This plate is the upper half of a quadcopter's frame. Datum: the body's centre at arm height, y to the nose. Arms point along the four diagonals. Places marked * are measured out along an arm, then toward the body's nearer end.

- It lies at z = 18 on four root blocks, each with M3 threads at (119, 17.5), (101, 34), (79, 16), (66, 2), (77, -8.5) and (119, -14.5)*.
- Cover screws pass it at (88.5, -18) and (126, 27)*; one at (89, 7)* needs a thread in the plate.
- Six M3 pillars: x = ±47.5, y = -106, 0 and 106.
- A 74 x 190 mm battery, centred at y = 7, lifts out through it. Its two straps, 2 mm thick, run up both long sides through the same opening.
- Each arm loads its block with 9.7 N m; the lower deck lies 39.5 mm below.
- The frame's twist must stay well under the rotors' 41 Hz.
- The shell leaves a half-width of 58 mm at the waist.
- 25 a year.

Each arm's moment becomes a push or pull of 9.7 / 0.0395 = 246 N in the plane of the plate. A flat sheet takes that well, so I laser-cut it from 1.5 mm 6061-T6 and anodise it.

The battery's opening is 80.5 x 196 mm, about 3 mm clear all round, and 1.25 mm beside the straps. I keep the ring round it closed, because thrust pushes the tops of the blocks inward, and an open one would let them lean in. A tongue reaches out over each block to its outer screws.

A plain ring would be stiff in twist, so slots soften it. At each end a slot of 72 x 7 mm splits the cross strip in two. At the nose a strip 25 mm wide becomes two of 9.5 and 8.5 mm. Stiffness in the plane goes with width cubed, so it falls to about a tenth. Narrow slots at the waist end in 6 mm holes, which keep cracks from starting there. I estimate the twist at 28 Hz, to be tested.

Clinch nuts give the four threads that 1.5 mm sheet can't hold.

CAD program (build123d, mm):

```python
"""Top deck. A closed ring round the battery over all four root blocks: with the main deck it takes the arms' moments. Its slots keep the frame's twist well below the rotors' speed. Drawn with its underside at z = 0, which lies at z = 18 in the frame."""

import math
from build123d import *

FRONT_SPLAY, REAR_SPLAY = 30, 24
ARMS = {1: (45, 1, FRONT_SPLAY, 135, 1), 2: (-45, -1, REAR_SPLAY, 43.5, -1),
        3: (225, 1, REAR_SPLAY, 112.5, 1), 4: (135, -1, FRONT_SPLAY, 58.5, -1)}
WING_CORNERS = ((60, 19, 20), (89.5, 51, 3), (78, 115, 3), (34, 163, 3))
KNEE_CORNERS = (*WING_CORNERS[:-1], (34, 154, 3))
WELL_X = 47.5
WELL_PITCH = 106
WELLS = [(x, y) for x in (-WELL_X, WELL_X) for y in (-WELL_PITCH, 0, WELL_PITCH)]
DECK_T = 1.5
BATTERY_WINDOW = (80.5, 196, 5)
DECK_INSET = 3
TOP_DECK_ENDS = ((50, -122, 12), (50, 133, 12))
WAIST_SLOT_X, WAIST_SLOT, SLOT_END_D, END_SLOTS_Y, END_SLOT = 51.5, (50, 1.5), 6, (-106, 118), (72, 7)
WIRE_WAY = (90, 1)
ROOT_SCREWS = ((88.5, -18), (89, 7), (126, 27))
BRACKET_SCREWS, NUT_SCREW = ROOT_SCREWS[::2], ROOT_SCREWS[1]
BOX_POSTS = ((119, 17.5), (101, 34), (79, 16), (66, 2), (77, -8.5), (119, -14.5))
ROOT_DOWELS = [(BOX_POSTS[0][0], y) for y in (-9, 9)]
DECK_TONGUE = ((95, -19, 0), (123.5, -19, 3), (123.5, 19, 0), (95, 19, 0))
BATTERY_Y = 7
M3_CLEAR = 3.4
CLINCH_M3 = 4.2


def bend(before, corner, after, radius):
    """Where an arc of that radius leaves and rejoins the two sides of a corner, and its middle."""
    back, on = (before - corner).normalized(), (after - corner).normalized()
    half = math.radians(back.get_angle(on)) / 2
    reach = radius / math.tan(half)
    return corner + back * reach, corner + (back + on).normalized() * (radius / math.sin(half) - radius), corner + on * reach


def outline(corners, z=0):
    """A face through corners (x, y, radius), anticlockwise, at height z."""
    points = [Vector(x, y, z) for x, y, _ in corners]
    turns = [bend(points[k - 1], p, points[(k + 1) % len(points)], corners[k][2]) if corners[k][2] else (p, p, p) for k, p in enumerate(points)]
    edges = []
    for turn, following, corner in zip(turns, turns[1:] + turns[:1], corners):
        if corner[2]:
            edges.append(Edge.make_three_point_arc(*turn))
        edges.append(Edge.make_line(turn[2], following[0]))
    return Face(Wire(edges))


def inset(corners, by):
    """The same corners with every side moved inward."""
    moved = []
    for (ax, ay, _), (x, y, r), (bx, by_, _) in zip(corners[-1:] + corners[:-1], corners, corners[1:] + corners[:1]):
        into, out = Vector(x - ax, y - ay).normalized(), Vector(bx - x, by_ - y).normalized()
        shift = Vector(-into.Y - out.Y, into.X + out.X) * (by / (1 + into.dot(out)))
        moved.append((x + shift.X, y + shift.Y, r and max(r - math.copysign(1, into.cross(out).Z) * by, 0.5)))
    return moved


def both_sides(right):
    return [*right, *((-x, y, r) for x, y, r in right[::-1])]


def both_ends(front):
    return [*((x, -y, r) for x, y, r in front[::-1]), *front]


def turned(x, y, angle):
    c, s = math.cos(math.radians(angle)), math.sin(math.radians(angle))
    return x * c - y * s, x * s + y * c


def on_arm(corners, arm):
    """Corners in an arm's frame, in the airframe's."""
    heading, hand = ARMS[arm][:2]
    return [(*turned(x, y * hand, heading), r) for x, y, r in corners[::hand]]


ROOT_HOLES, BRACKET_HOLES, NUT_HOLES, BOX_HOLES, DOWEL_HOLES, WIRE_WAYS = (
    [turned(x, y * hand, heading) for heading, hand, *_ in ARMS.values() for x, y in places]
    for places in (ROOT_SCREWS, BRACKET_SCREWS, [NUT_SCREW], BOX_POSTS, ROOT_DOWELS, [WIRE_WAY]))


def deck_plan(corners):
    """A deck's outline, with a tongue under or over each root block."""
    with BuildSketch() as plan:
        add(outline(inset(both_sides(corners), DECK_INSET)))
        add([outline(on_arm(DECK_TONGUE, arm)) for arm in ARMS])
    return plan.sketch


tail, nose = TOP_DECK_ENDS
with BuildPart() as deck:
    with BuildSketch():
        add(deck_plan((tail, *both_ends(KNEE_CORNERS[:-1]), nose)))
        with Locations((0, BATTERY_Y)):
            RectangleRounded(*BATTERY_WINDOW, mode=Mode.SUBTRACT)
        with Locations((-WAIST_SLOT_X, 0), (WAIST_SLOT_X, 0)):
            Rectangle(*WAIST_SLOT, rotation=90, mode=Mode.SUBTRACT)
        with GridLocations(2 * WAIST_SLOT_X - WAIST_SLOT[1] + SLOT_END_D, WAIST_SLOT[0], 2, 2):
            Circle(SLOT_END_D / 2, mode=Mode.SUBTRACT)
        with Locations([(0, y) for y in END_SLOTS_Y]):
            SlotOverall(*END_SLOT, mode=Mode.SUBTRACT)
        with Locations(BOX_HOLES + BRACKET_HOLES + WELLS):
            Circle(M3_CLEAR / 2, mode=Mode.SUBTRACT)
        with Locations(NUT_HOLES):
            Circle(CLINCH_M3 / 2, mode=Mode.SUBTRACT)
    extrude(amount=DECK_T)

result = deck.part
```
